Pulling this part out by hand switches an underwater vehicle off; pushing it in switches the vehicle on. It carries a rod magnet, 8 mm in diameter and 20 mm long, to a reed switch sealed inside the hull. Measured inward from the outer face of the wall, the key enters a socket of 12 mm bore and 24 mm length, which opens to 13.2 mm at its mouth. The switch is centred 32 mm in and 21 mm below the socket's axis. Beyond the socket there is free room to 9 mm below the axis and 10 mm above it. The key must stay put at 1 m/s in salt water and still come out with wet fingers. One goes with each boat, five a year.

The magnet must lie over the switch, so its place sets the length. A 42 mm shank with the magnet flush in its end puts the magnet from 22 to 42 mm, centred on the switch at 32 mm.

I turn the key from PVC rod, which doesn't rust or screen the magnet. The magnet is bonded into an 8.1 mm hole, with 1.85 mm of wall round it.

The shank is 11.8 mm, an easy fit in the 12 mm bore. Friction from a 1.5 mm O-ring holds it: the groove's root is 9.5 mm, so the ring has 1.25 mm of room and is squeezed by 17%. The groove lies 12 to 14 mm in, inside the socket and clear of the magnet's hole. The head is 18 mm across and 8 mm thick, to stop on the wall and give fingers a hold.

The part in OpenSCAD (millimetres):

```openscad
// Key.

$fn = 96;
eps = 0.01;

PLAY = 0.2;  // the shank is that much thinner than the socket's bore
LEAD_IN = 0.5;
SMALL_GROOVE_W = 2;
KEY_BORE = 12;
KEY_L = 42;
KEY_HEAD_D = 18;
KEY_HEAD_L = 8;
KEY_GROOVE_Z = 12;
KEY_ROOT_R = KEY_BORE / 2 - 1.25;  // its O-ring is squeezed by 17%, and holds it by friction
MAGNET_L = 20;
MAGNET_BORE = 8.1;

// What a blind drilled hole takes away, from z = 0 down.
module drilled(d, depth) {
    rotate_extrude()
        polygon([
            [0, eps],
            [d / 2, eps],
            [d / 2, -depth],
            [0, -depth - 0.3 * d]
        ]);
}

KEY_R = (KEY_BORE - PLAY) / 2;

difference() {
    rotate_extrude()
        polygon([
            [0, KEY_L],
            [KEY_R - LEAD_IN, KEY_L],
            [KEY_R, KEY_L - LEAD_IN],
            [KEY_R, KEY_GROOVE_Z + SMALL_GROOVE_W],
            [KEY_ROOT_R, KEY_GROOVE_Z + SMALL_GROOVE_W],
            [KEY_ROOT_R, KEY_GROOVE_Z],
            [KEY_R, KEY_GROOVE_Z],
            [KEY_R, 0],
            [KEY_HEAD_D / 2, 0],
            [KEY_HEAD_D / 2, -KEY_HEAD_L],
            [0, -KEY_HEAD_L]
        ]);

    // the magnet is bonded in, and lies over the reed switch
    translate([0, 0, KEY_L])
        drilled(MAGNET_BORE, MAGNET_L);
}
```
